An owner sets a mower's cutting height by turning this part through 300°, and may force it against the end with 2.5 N·m. Heights count from the panel face around it: the panel has a 47 mm hole and is 2.4 mm thick, and a plastic shaft, 14 mm across with one flat 5.5 mm from its axis, rises from a shoulder 10.7 mm down to an end 3.2 mm down, tapering by 0.7°. The setting must be readable against marks round the hole, where the shaft's flat always faces away from the mark that applies, the part must not come off in use though the panel is fitted after it, and it stands in sun and rain; 60,000 a year.

ASA keeps its colour and toughness in the sun, and moulding gives grip, socket and flange in one piece.

- The 46 mm disc fills the panel's hole with 0.5 mm all round. Below it a flange of 25.3 mm radius lies under the panel and holds the knob without a screw.
- The grip is a bar, 38 × 11 mm and 8.8 mm high, with a groove as pointer at the end away from the flat. It is hollow from below with outer walls of 2.2 to 2.6 mm, to avoid sink marks. The two webs between its hollows are still 3.4 to 4.9 mm thick, and the grip can sink beside and above them: its mould needs a fine spark-eroded texture, which hides shallow sinks.
- The socket follows the shaft's flat and taper with 0.15 mm of play, and rests on the shaft's end.
- At 2.5 N·m half of the flat bears the load. Spread evenly over its 6.9 mm of depth, that is about 39 MPa, near the 45 MPa or so at which ASA yields, and the flat's edge sees more. The same push, about 1,150 N, also spreads the socket. Its wall is about 2.1 mm thick and 7.5 mm deep, so its two sides see some 37 MPa of tension if the disc above takes no share, and bending besides. These are the tight spots, and need a torque test.

The model, in CadQuery:

```python
"""Height knob. z runs up the shaft's axis, and the panel's face round the knob lies at z = 253.2; the shaft's flat faces -x."""

import math
import cadquery as cq


def tan(degrees):
    return math.tan(math.radians(degrees))


PANEL_TOP = 254
CONSOLE_DEPTH = 0.8
KNOB_D = 46
KNOB_TOP = 262
GRIP = (38, 11)
CAM_JOURNAL = 242.5
CAM_TOP = 250
CAM_END_D = 14
CAM_FLAT = 5.5
KNOB_FOOT = 248.2


def oblong(x, length, width, r, z):
    return cq.Sketch().rect(length, width).vertices().fillet(r).moved(cq.Location(cq.Vector(x, 0, z)))


def drafted(x, length, width, r, wide, narrow, draft=1.5):
    """A rounded oblong prism that has its full size at the height wide, and shrinks by its draft toward the height narrow."""
    shrink = abs(narrow - wide) * tan(draft)
    return (
        cq.Workplane("XY")
        .placeSketch(
            oblong(x, length, width, r, wide),
            oblong(x, length - 2 * shrink, width - 2 * shrink, r - shrink, narrow),
        )
        .loft(ruled=True)
    )


def peg(wide, narrow, d, draft):
    """A boss or hole, d across at the height narrow, and wider by its draft toward the height wide."""
    length, up = abs(narrow - wide), math.copysign(1, narrow - wide)
    return cq.Workplane(
        obj=cq.Solid.makeCone(d / 2 + length * tan(draft), d / 2, length, cq.Vector(0, 0, wide), cq.Vector(0, 0, up))
    )


def flatted(d, flat, z0, z1, draft):
    """A round bar with one flat toward -x, which lies that far from the axis at z1."""
    side = (
        cq.Workplane("XZ")
        .polyline([(-flat - (z1 - z0) * tan(draft), z0), (d, z0), (d, z1), (-flat, z1)])
        .close()
        .extrude(d, both=True)
    )
    return peg(z0, z1, d, draft).intersect(side)


face, r = PANEL_TOP - CONSOLE_DEPTH, KNOB_D / 2

knob = drafted(0, *GRIP, 2.5, face - 1, KNOB_TOP).faces(">Z").edges().fillet(1)

# its flange lies under the panel
flange = (
    cq.Workplane("XZ")
    .polyline([
        (0, face - 2.2),
        (r - 2.2, face - 2.2),
        (r - 2.1, KNOB_FOOT),
        (r + 2.3, KNOB_FOOT),
        (r + 2.25, KNOB_FOOT + 2),
        (r, KNOB_FOOT + 2),
        (r - 0.05, face),
        (0, face),
    ])
    .close()
    .revolve(360, (0, 0), (0, 1))
)
knob = knob.union(flange)

for x in (-13.2, 13.2):
    knob = knob.cut(drafted(x, 7.2, GRIP[1] - 4.4, 1, face - 3, KNOB_TOP - 2.2))

knob = (
    knob
    .union(peg(face - 1, CAM_JOURNAL, CAM_END_D + 4.4, 1))
    .cut(flatted(CAM_END_D + 0.15, CAM_FLAT + 0.08, CAM_JOURNAL, CAM_TOP, 0.7))
    .cut(peg(CAM_JOURNAL, CAM_JOURNAL + 0.6, CAM_END_D + 0.1, 45))
    .cut(drafted(0.6, 11.6, GRIP[1] - 5, 2.5, CAM_TOP - 1, KNOB_TOP - 2.2))
)

pointer = (
    cq.Workplane("XY", origin=(GRIP[0] / 2 - 7, 0, KNOB_TOP - 0.4))
    .rect(8, 1.2)
    .extrude(1.4)
)

result = knob.cut(pointer)
```
